A pool robot's scrubbing roller is a PVC tube carried by a removable stem at each end. This piece joins tube and stem.

Datum: the end face of the tube, on its axis, z outward.

- Tube: 28 mm bore, 32 mm outside. The joint is permanent.
- Soft rings, 37 mm across at their body, sit on the tube and must not creep off its end.
- The stem's shoulder, 11.6 mm across, stands at z = 17.6. From there a key points into the roller and ends at z = 3.3. It is 10 mm across with one flat 3.8 mm from the axis, and tapers by 0.6° a side.
- The stem must slide out by hand for service.
- A fixed bush begins at z = 17.7.
- If the roller jams, the stem brings 1 N m.
- Chlorinated water with sand, 120 rpm.
- 120,000 a year.

The joint to the PVC tube is glued, and ABS takes solvent glue well. A plug of 27.94 mm goes 14 mm into the 28 mm bore. It tapers inward, so the glue line grows from 0.03 to about 0.15 mm.

An end disc 44 mm across stops against the tube and stands 3.5 mm above the rings' body, so they cannot creep off. Beyond it a nose about 16 mm across runs out to z = 17.3, which leaves 0.4 mm to the bush.

The socket in the nose follows the stem's key with 0.1 mm of play all round and is 14.3 mm deep. That leaves 0.3 mm of end play, both at the key's end and at the shoulder. At 1 N m one half of the flat carries the turn: 1,000 / 2.2 = 450 N on 3.25 × 13.2 mm, as the chamfer at the mouth takes 0.8 mm of the flat, or 10.5 MPa on average. A chamfer at the mouth guides the stem in. The piece is injection moulded, parted and gated at the rim of the disc.

The part in build123d (millimetres):

```python
"""Brush hub. Plug, end disc and a socket for the stem; z = 0 is the end of the tube."""

import math
from build123d import *

TRACK_X = 160
GEAR_W = 8
GEAR_X = TRACK_X - GEAR_W
GEAR_BUSH = JOURNAL, BUSH_OD, BUSH_FLANGE, BUSH_L = 12, 14, 20, 9  # plain bushes: bore, outside, flange, length
BRUSH_KEY, BRUSH_KEY_L = 10, 14  # flatted ends of the two stems that carry the brush
PLAY = 0.2  # of moulded running fits
BRUSH_L = 250
TUBE_D = 32
TUBE_WALL = 2


def tan(degrees):
    return math.tan(math.radians(degrees))


def spot(axis, u, v, w):
    """The point (u, v) of a sketch that lies square to an axis, at w along it."""
    return Vector({"x": (w, u, v), "y": (u, w, v), "z": (u, v, w)}[axis])


def rect(u0, u1, v0, v1, radius=0):
    return [(u0, v0, radius), (u1, v0, radius), (u1, v1, radius), (u0, v1, radius)]


def outline(axis, corners, at, inset=0.0):
    """A closed sketch of lines and corner radii, drawn in by inset."""
    points = [Vector(c[0], c[1]) for c in corners]
    turn = math.copysign(1, sum(a.cross(b).Z for a, b in zip(points, points[1:] + points[:1])))
    bends = []
    for k, corner in enumerate(corners):
        come, go = (points[k] - points[k - 1]).normalized(), (points[(k + 1) % len(points)] - points[k]).normalized()
        normals = Vector(-come.Y - go.Y, come.X + go.X) * turn
        tip, convex = points[k] + normals * (inset / (1 + come.dot(go))), math.copysign(1, come.cross(go).Z * turn)
        radius = max(corner[2] - convex * inset, 0.3) if len(corner) > 2 and corner[2] else 0
        half = math.acos(min(come.dot(go), 1)) / 2
        crest = tip + normals.normalized() * (convex * radius * (1 / math.cos(half) - 1))
        bends.append([spot(axis, p.X, p.Y, at) for p in (tip - come * (radius * math.tan(half)), crest, tip + go * (radius * math.tan(half)))])
    edges = []
    for k, (bend, following) in enumerate(zip(bends, bends[1:] + bends[:1])):
        assert (following[0] - bend[2]).dot(spot(axis, *tuple(points[(k + 1) % len(points)] - points[k])[:2], 0)) > 0, f"radii overlap after {corners[k]}"
        if (bend[0] - bend[2]).length > 1e-6:
            edges.append(Edge.make_three_point_arc(*bend))
        edges.append(Edge.make_line(bend[2], following[0]))
    return Wire(edges)


def prism(axis, corners, start, end, draft=0.0, inset=0.0):
    """An outline extruded along an axis from start to end; it narrows on the way by the draft."""
    first = outline(axis, corners, start, inset)
    if not draft:
        return Solid.extrude(Face(first), spot(axis, 0, 0, end - start))
    return Solid.make_loft([first, outline(axis, corners, end, inset + abs(end - start) * tan(draft))], ruled=True)


def rod(axis, at, d, start, end, draft=0.0):
    """A round boss or hole, d across at start."""
    base, length = Plane(spot(axis, *at, start), z_dir=spot(axis, 0, 0, end - start)), abs(end - start)
    return Solid.make_cone(d / 2, d / 2 - length * tan(draft), length, base) if draft else Solid.make_cylinder(d / 2, length, base)


def one(shapes):
    """The result of a cut or a join as one shape."""
    solids = [s for shape in (shapes if isinstance(shapes, list) else [shapes]) for s in shape.solids()]
    return solids[0] if len(solids) == 1 else Compound(solids)


def without(shape, *others):
    return one(shape.cut(*others))


def cut(*shapes):
    add(list(shapes), mode=Mode.SUBTRACT)


def turned(profile):
    """A body of revolution about z from its corners (r, z)."""
    return Solid.revolve(Face(outline("y", profile, 0)), 360, Axis.Z)


def brush_key(gap):
    """The flatted end of a stem, or with a gap its socket; z = 0 is the mouth."""
    flat = BRUSH_KEY / 2 - 1.2 + gap
    return without(rod("z", (0, 0), BRUSH_KEY + 2 * gap, 0.5, -BRUSH_KEY_L - 3 * gap, 0.6), prism("z", rect(flat, 9, -9, 9), 1, -BRUSH_KEY_L - 1, -0.6))


plug, end = TUBE_D / 2 - TUBE_WALL - 0.03, GEAR_X - BUSH_L - 0.7 - BRUSH_L / 2
with BuildPart() as hub:
    add(turned([(plug - 2, -14), (plug - 0.5, -14), (plug - 0.13, -13), (plug, 0), (22, 0), (22, 2.8), (20, 3.6), (8.4, 4.2), (7.8, end), (0, end), (0, 1.2), (plug - 2.4, 1.2)]))
    cut(Pos(0, 0, end) * brush_key(PLAY / 2), rod("z", (0, 0), BRUSH_KEY + 1.4, end + 0.1, end - 0.8, 45))

result = hub.part
```
